- Fixed foot in which a zoom camera turns endlessly.
- Datum: pan axis, and the flat top of the cover below.
- Cover: flat from radius 58 to 85, M4 screws from below at radius 66 (30, 150, 270°). The joint must be watertight.
- Spindle: 17 diameter, in two 6803 bearings (26 outside, 5 wide) whose outer faces lie at -9 and +17.
- Turning yoke above: underside at +18, with a ring groove from radius 63 to 67, 3 deep.
- Motor plate below: upper face at -26, holes for 2.9 thread-forming screws at radius 46, same angles.
- A sensor, 8 round, is glued on at radius 25, 165°, its top at -5.
- Worst load: 60 N sideways, acting 100 above the datum.
- Rain runs down the yoke.
- 100 a year.

Hub, posts and seal face all belong to one piece, and at this volume nylon powder printing makes it without a tool. It is painted to close its pores.

Printed bores scatter too much for bearings. The seats are therefore 26.4, and both bearings are bedded in epoxy on a mandrel that lines them up. Their centres are 21 apart, so the sideways load puts about 300 N on the upper one, which is little for a 6803.

The top is 4 thick, with six 3 mm ribs from the hub to the rim. Three 10 mm posts reach down to the motor plate, and a fourth boss holds the sensor. Three bosses take M4 inserts.

Against rain, a ring 2 thick and 3 high rises into the yoke's groove with 1 mm of air around it. Under the foot, a groove 2.8 wide and 1.5 deep holds a 2 mm O-ring.

CAD program (CadQuery, mm):

```python
"""Camera base. Heights count from the ground: the datum, the cover's flat top, lies at z = CAP_TOP = 1629."""

import math
import cadquery as cq

PILOT = {2.2: 1.7, 2.9: 2.3}  # holes for thread-forming screws
LEAD_IN = 0.5
CAMERA_BEARING = (17, 26, 5, 19.9)
SHEET_T = 3
CAP_TOP = 1629
BASE_SEAL = (155, 2)
BASE_TOP = 1646
GEAR_FACE = 6
WHEEL_L = 14
HOME_R = 25
PAN_BEARING_Z = 1620
PAN_PLATE_Z = 1600
PAN_POST_R = 46
BASE_SCREW_R = 66
WEIR_R = 65


def polar(radius, angle, z=0):
    return cq.Vector(radius * math.cos(math.radians(angle)), radius * math.sin(math.radians(angle)), z)


def ring(radius, count, start=0, z=0):
    """Places on a bolt circle."""
    return cq.Workplane("XY", origin=(0, 0, z)).polarArray(radius, start, 360, count)


# The groove of an O-ring, up into the face at CAP_TOP; it is squeezed by a quarter.
middle, cord = sum(BASE_SEAL) / 2, BASE_SEAL[1]
groove_in, groove_out = middle - 0.7 * cord, middle + 0.7 * cord
groove_top = CAP_TOP + 0.75 * cord

# A seat for a 6803 at each end. The pair is bedded in epoxy on a mandrel, which takes up the printer's scatter.
seat_r = CAMERA_BEARING[1] / 2 + 0.2
seat_depth = CAMERA_BEARING[2]

# (radius, z) section of the turned body
section = [
    (11.5, PAN_BEARING_Z + seat_depth),
    (seat_r, PAN_BEARING_Z + seat_depth),
    (seat_r, PAN_BEARING_Z + LEAD_IN),
    (seat_r + LEAD_IN, PAN_BEARING_Z),
    (18, PAN_BEARING_Z),
    (18, BASE_TOP - 4),
    (74, BASE_TOP - 4),
    (74, CAP_TOP),
    (groove_in, CAP_TOP),
    (groove_in, groove_top),
    (groove_out, groove_top),
    (groove_out, CAP_TOP),
    (85, CAP_TOP),
    (78, BASE_TOP - 7),
    (81, BASE_TOP - 5),
    (81, BASE_TOP),
    (WEIR_R + 1, BASE_TOP),  # keeps rain from the pan bearing
    (WEIR_R + 1, BASE_TOP + 3),
    (WEIR_R - 1, BASE_TOP + 3),
    (WEIR_R - 1, BASE_TOP),
    (seat_r + LEAD_IN, BASE_TOP),
    (seat_r, BASE_TOP - LEAD_IN),
    (seat_r, BASE_TOP - seat_depth),
    (11.5, BASE_TOP - seat_depth),
]
base = cq.Workplane("XZ").polyline(section).close().revolve(360, (0, 0, 0), (0, 1, 0))

# Screw bosses, ribs and posts
base = base.union(ring(BASE_SCREW_R, 3, 30, CAP_TOP).circle(14 / 2).extrude(BASE_TOP - CAP_TOP - 1))
base = base.union(ring(17 + 58 / 2, 6, 30, CAP_TOP + 1).rect(58, 3).extrude(BASE_TOP - CAP_TOP - 2))
base = base.union(
    ring(PAN_POST_R, 3, 30, PAN_PLATE_Z + SHEET_T).circle(10 / 2).extrude(BASE_TOP - PAN_PLATE_Z - SHEET_T)
)

# Boss at the home position of the pan wheel
home = polar(HOME_R, -150 - 45, PAN_BEARING_Z - WHEEL_L + GEAR_FACE + 12)
base = base.union(cq.Workplane("XY", origin=home.toTuple()).circle(10 / 2).extrude(20))

# Screw holes
base = base.cut(ring(BASE_SCREW_R, 3, 30, CAP_TOP - 4).circle(5 / 2).extrude(14))
base = base.cut(ring(PAN_POST_R, 3, 30, PAN_PLATE_Z).circle(PILOT[2.9] / 2).extrude(15))

result = base
```
